- Carries a drone's tether guide under its floor plate. Datum: the guide tube's axis, on the aircraft's centre line; forward is plus.
- Floor plate: M4 clearance holes 8 mm to each side at -28 and +96. On the centre line, a locating hole of 3.03 mm at -28 and a slot of 3.2 x 4.2 at +96.
- Guide's socket below: 32 mm square, M3 screws on a 24 mm square.
- A 4 mm lead climbs from the tube to a cable gland at -10, whose nut, 21 mm over corners and 5 thick, sits under the floor.
- Warm air blows down through a floor opening, 26 wide, from +19.5 to +52.5.
- Room: 36 mm wide between fan housings; to +106, where the camera's neck hangs; 58 mm down, where the camera's arm turns.
- The tether pulls down at +126: 40 N in flight, 175 N if held fast.
- 30 a year.

The pull acts ahead of both screw rows, so the front row is in tension: 175 x 154 / 124 = 217 N. The beam between socket and front row bends, yet air must pass through it. I leave two upright walls, 2.5 mm thick and 36 mm high, round a window from +19 to +90. At its rear end, 217 N x 77 mm / 1,080 mm³ = 15 MPa.

Milled from 6061-T6, it is 136 mm long and 32 mm wide, which leaves 2 mm to each fan housing.

Over the socket, a 3 mm base has a 16 mm hole for the lead. The pocket above is 18 mm wide up to 11 mm, so that the M3 threads find metal beside it, then 27 mm wide for the gland's nut.

Both ends are hollowed from below to 23 mm. The 13 mm left on top holds the M4 threads, 9 mm deep, and the pressed dowels. All work is from above and below: two clampings.

The model, in OpenSCAD:

```openscad
// Tether beam.

$fn = 96;
eps = 0.01;

PIN_D = 3;
PIN_L = 8;
PIN_FIT = 0.03;
PITCH = [[2.5, 0.45], [3, 0.5], [4, 0.7], [5, 0.8], [6, 1]];
BEAM_W = 32;
BEAM_H = 36;
BEAM_REAR = -160;
BEAM_FRONT = -24;
BEAM_BASE = 3;  // floors of the pockets
BEAM_STEP = 11;
BEAM_HOLLOW = 23;  // both ends are hollow under their screws: depth, and the rear one's slot
BEAM_SLOT = [24, 8];
GUIDE_Y = -126;
GUIDE_PITCH = 24;

rear = BEAM_REAR - GUIDE_Y;
front = BEAM_FRONT - GUIDE_Y;

module rounded_rectangle(w, l, r) {
    offset(r) square([w - 2 * r, l - 2 * r], center = true);
}

module slot(size) {
    hull()
        for (i = [-1, 1])
            translate([i * (size[0] - size[1]) / 2, 0]) circle(d = size[1]);
}

// Goes down from the origin.
module bore(d, depth) {
    translate([0, 0, -depth]) cylinder(d = d, h = depth + eps);
}

// A blind thread is drilled three pitches deeper.
module blind_tap(d, depth) {
    pitch = lookup(d, PITCH);
    bore(d, depth);
    bore(d - pitch, depth + 3 * pitch);
}

module beam_holes() {
    for (y = [rear + 6, front - 6])
        translate([0, y, BEAM_H]) {
            for (x = [-8, 8])
                translate([x, 0, 0]) blind_tap(4, 9);
            bore(PIN_D - PIN_FIT, PIN_L);
        }
}

module beam_under_holes() {
    for (i = [-1, 1], j = [-1, 1])
        translate([i * GUIDE_PITCH / 2, j * GUIDE_PITCH / 2, 0])
            rotate([180, 0, 0]) blind_tap(3, 7.5);
    rotate([180, 0, 0]) bore(16, BEAM_BASE + eps);
}

difference() {
    translate([0, (rear + front) / 2, 0])
        linear_extrude(BEAM_H) rounded_rectangle(BEAM_W, front - rear, 8);

    // the fans blow out through this window
    translate([0, (19 + front - 12) / 2, -eps])
        linear_extrude(BEAM_H + 2 * eps) rounded_rectangle(BEAM_W - 5, front - 12 - 19, 5.5);

    // way for the lead
    translate([0, -3, BEAM_BASE])
        linear_extrude(BEAM_H) rounded_rectangle(18, 38, 5.5);

    // room for the gland's nut
    translate([0, -3, BEAM_STEP])
        linear_extrude(BEAM_H) rounded_rectangle(BEAM_W - 5, 38, 5.5);

    // hollow ends; the front one opens into the window
    translate([0, rear + 6, -eps])
        linear_extrude(BEAM_HOLLOW + eps) slot(BEAM_SLOT);
    translate([0, front - 2.5 - 25 / 2, -eps])
        linear_extrude(BEAM_HOLLOW + eps) rounded_rectangle(BEAM_W - 5, 25, 5.5);

    beam_holes();
    beam_under_holes();
}
```
